- Three of these stand over each landing leg of a spraying drone. They keep two frame plates apart where the leg's screws squeeze them.
- Datum: the upper face of the lower plate. The upper plate's underside is 46 mm above it.
- Lower plate: 2.28 mm thick, with a 6.5 mm hole on the axis. The leg's socket lies flat against its underside.
- Upper plate: a 4.5 mm hole on the same axis.
- An M4 screw runs from above through everything into the socket, tightened to about 2.5 kN.
- The piece must stand in place by itself while the upper plate is lowered.
- Outdoors, washed daily.
- 4,800 a year.

This is a strut in compression that also has to find its own place. It is turned from 9.525 mm 6061-T6 bar and anodised.

The body is 46 mm long, the distance between the plates. Below it a pilot of 6.4 mm drops into the 6.5 mm hole, with a chamfer to lead it in. The pilot is 2 mm long and the plate 2.28 mm thick, so its end never touches the socket and the screw's force goes through the plate.

The shoulder round the hole has 38 mm2, so 2.5 kN presses on it with 66 MPa, well below the alloy's yield. The bore is 4.5 mm, clear of an M4 screw, and leaves 0.95 mm of wall in the pilot. At 48 mm it is more than ten diameters deep, so it is drilled from both ends.

CAD program (build123d, mm):

```python
"""Leg spacer."""

from build123d import *

CLEAR = {3: 3.4, 4: 4.5, 5: 5.5}
GAP = 46
LEG_SPACER_D = 9.525
LEG_PILOT = (6.5, 2)
LEG_SPACER = [(LEG_PILOT[0] - 0.7, -LEG_PILOT[1]), (LEG_PILOT[0] - 0.1, 0.3 - LEG_PILOT[1]), (LEG_PILOT[0] - 0.1, 0), (LEG_SPACER_D, 0), (LEG_SPACER_D, GAP)]


def turn(outside, inside=None, axis=Axis.Z):
    """Adds a turned body from its outer and inner profile, each (diameter, position) in rising order."""
    inside = inside or [(0, outside[0][1]), (0, outside[-1][1])]
    points = [(s, d / 2, 0) if axis == Axis.X else (d / 2, 0, s) for d, s in outside + inside[::-1]]
    revolve(Face(Wire.make_polygon(points)), axis)


with BuildPart() as part:
    turn(LEG_SPACER, [(CLEAR[4], -LEG_PILOT[1]), (CLEAR[4], GAP)])

result = part.part
```
